Both arms of a robot are hollow beams, open at each end. A cover is wanted that closes any of the four ends, looks finished, and comes off by hand tool when a dealer has to reach the plugs inside.

Datum: centre of the beam's end face.
- Beam outline: 112 mm wide, 63 mm high, flat above and below, sides bowed to a 90 mm radius, the four edges between them rounded by 2.5 mm.
- Four M3 threads, 8 mm deep, at ±48 mm across and ±23.5 mm up.
- The other arm passes above or below, 85 mm away at the nearest. Nothing may stand beyond the beam's top or underside, and screw heads mustn't catch on anything.
- Load: a knock from a hand; no working load.
- Indoors, dry, in sight of the user.
- 1,200 a year.

With 1,200 a year of one shape, a mould pays, so the cap is injection moulded in ABS. It follows the beam's outline at its joint face, except that its corners are rounded by 2 mm and stand about 0.1 mm proud of the beam's. It leans in by 1° of draft from there, so it never stands above or below the beam.

It is 7.5 mm deep with 2.5 mm walls and open toward the beam. Round each screw the plastic is left solid as a boss, with 2 mm of wall on the inner side of the head's recess. An M3 cap screw bears on 2.5 mm of plastic, and its 3 mm head ends 2 mm below the flat face, with its rim about 0.4 mm inside the rounded side. On 3.5 mm of plastic the rim would stand about 0.3 mm out of the round and could catch, which the brief forbids. A 10 mm screw goes 7.5 mm into the 8 mm thread.

The recesses widen outward with the draft, so the mould opens without slides. The front edges are rounded by 6 mm at the bowed sides and 2 mm above and below. Inside corners are rounded too, so that the plastic flows and doesn't crack there.

The part in FreeCAD (millimetres):

```python
"""End cap. The beam's end face is z = 0; z points out of the beam, x across it and y up."""

import FreeCAD as App
import Part
from FreeCAD import Vector
from math import atan2, degrees, radians, sqrt, tan

Z = Vector(0, 0, 1)
CLEAR = {3: 3.4, 4: 4.5, 5: 5.5}


def slope(angle):
    return tan(radians(angle))


def corners(dx, dy, x=0):
    return [(x - dx, -dy), (x + dx, -dy), (x + dx, dy), (x - dx, dy)]


ARM_W, ARM_H, ARM_BOW = 112, 63, 90
HOOD_WALL = 2.5
LIP_BLEND = 0.6
DRAFT = 1
CAP_T, CAP_ROUND, CAP_EDGE, CAP_SINK_D, CAP_SEAT = 7.5, 6, 2, 7.5, 2.5  # the seat is low enough that the screw heads stay inside the rounded sides
INSIDE_BLEND, BOSS_BLEND, BOSS_WALL = 1, 1.25, 2
PORTS = corners(48, 23.5)


def heading(start, end):
    """The direction from one point to another, in degrees from x."""
    return degrees(atan2(end.y - start.y, end.x - start.x))


def cap_form(wall=0):
    height = CAP_T - wall
    lean = height * slope(DRAFT)
    high = ARM_H / 2 - wall
    bow = ARM_BOW - wall
    left = Part.makeCone(bow, bow - lean, height, Vector(ARM_BOW - ARM_W / 2, 0, 0))
    right = left.rotated(Vector(0, 0, 0), Z, 180)
    section = Part.makePolygon([
        Vector(-ARM_W, -high, 0),
        Vector(-ARM_W, high, 0),
        Vector(-ARM_W, high - lean, height),
        Vector(-ARM_W, lean - high, height),
        Vector(-ARM_W, -high, 0),
    ])
    bar = Part.Face(section).extrude(Vector(2 * ARM_W, 0, 0))
    form = bar.common(left).common(right).removeSplitter().Solids[0]
    # the bowed edges of the top
    edges = [e for e in form.Edges if abs(e.CenterOfMass.z - height) < 0.01 and abs(e.CenterOfMass.y) < 1]
    return form.makeFillet(CAP_ROUND - wall, edges)


def cap_outside():
    cap = cap_form()
    cap = cap.makeFillet(CAP_EDGE, [e for e in cap.Edges if abs(e.CenterOfMass.y) > ARM_H / 2 - 1 and e.BoundBox.ZMax > 1])
    for x, y in PORTS:
        cap = cap.cut(Part.makeCone(CAP_SINK_D / 2, CAP_SINK_D / 2 + CAP_T * slope(DRAFT), CAP_T, Vector(x, y, CAP_SEAT)))
    seats = [e for e in cap.Edges if isinstance(e.Curve, Part.Circle) and abs(e.CenterOfMass.z - CAP_SEAT) < 0.01]
    cap = cap.makeFillet(LIP_BLEND, seats)
    for x, y in PORTS:
        cap = cap.cut(Part.makeCylinder(CLEAR[3] / 2, CAP_SEAT, Vector(x, y, 0)))
    return cap


def cap_room():
    height = CAP_T - HOOD_WALL
    lean = height * slope(DRAFT)
    high = ARM_H / 2 - HOOD_WALL
    bow = ARM_BOW - HOOD_WALL
    boss = CAP_SINK_D / 2 + BOSS_WALL

    def round_wall(middle, radius, grow, start, end):
        """A drafted wall round a vertical axis, between two directions."""
        line = Part.makeLine(middle + Vector(radius, 0, 0), middle + Vector(radius + grow, 0, height))
        line.rotate(middle, Z, start)
        return line.revolve(middle, Z, end - start)

    # centres of the bowed side, the boss and the two blends beside the boss
    side = Vector(ARM_W / 2 - ARM_BOW, 0, 0)
    port = Vector(PORTS[2][0], PORTS[2][1], 0)
    reach = boss + BOSS_BLEND
    y = high - BOSS_BLEND
    upper = Vector(port.x - sqrt(reach**2 - (y - port.y) ** 2), y, 0)
    span = (port - side).Length
    u = (port - side) * (1 / span)
    along = ((bow - BOSS_BLEND) ** 2 - reach**2 + span**2) / (2 * span)
    off = sqrt((bow - BOSS_BLEND) ** 2 - along**2)
    outer = side + u * along + Vector(u.y, -u.x, 0) * off

    turn = heading(side, outer)
    walls = [round_wall(side, bow, -lean, -turn, turn)]
    for middle, radius, grow, start, end in (
        (upper, BOSS_BLEND, -lean, heading(upper, port), 90),
        (port, boss, lean, heading(port, upper), heading(port, outer) + 360),
        (outer, BOSS_BLEND, -lean, turn, heading(outer, port)),
    ):
        walls.append(round_wall(middle, radius, grow, start, end))
        walls.append(round_wall(Vector(middle.x, -middle.y, 0), radius, grow, -end, -start))
    walls.append(Part.Face(Part.makePolygon([
        Vector(-upper.x, high, 0),
        Vector(upper.x, high, 0),
        Vector(upper.x, high - lean, height),
        Vector(-upper.x, high - lean, height),
        Vector(-upper.x, high, 0),
    ])))
    walls += [w.rotated(Vector(0, 0, 0), Z, 180) for w in walls]

    # close the walls with a floor and a roof
    faces = list(walls)
    for z in (0, height):
        rim = [e for w in walls for e in w.Edges if all(abs(v.Z - z) < 0.001 for v in e.Vertexes)]
        faces.append(Part.Face(Part.Wire(Part.sortEdges(rim)[0])))
    room = Part.makeSolid(Part.makeShell(faces))

    room = room.makeFillet(INSIDE_BLEND, [e for e in room.Edges if abs(e.CenterOfMass.z - height) < 0.01])
    return room.common(cap_form(HOOD_WALL)).removeSplitter()


result = cap_outside().cut(cap_room()).removeSplitter()
Part.show(result)
```
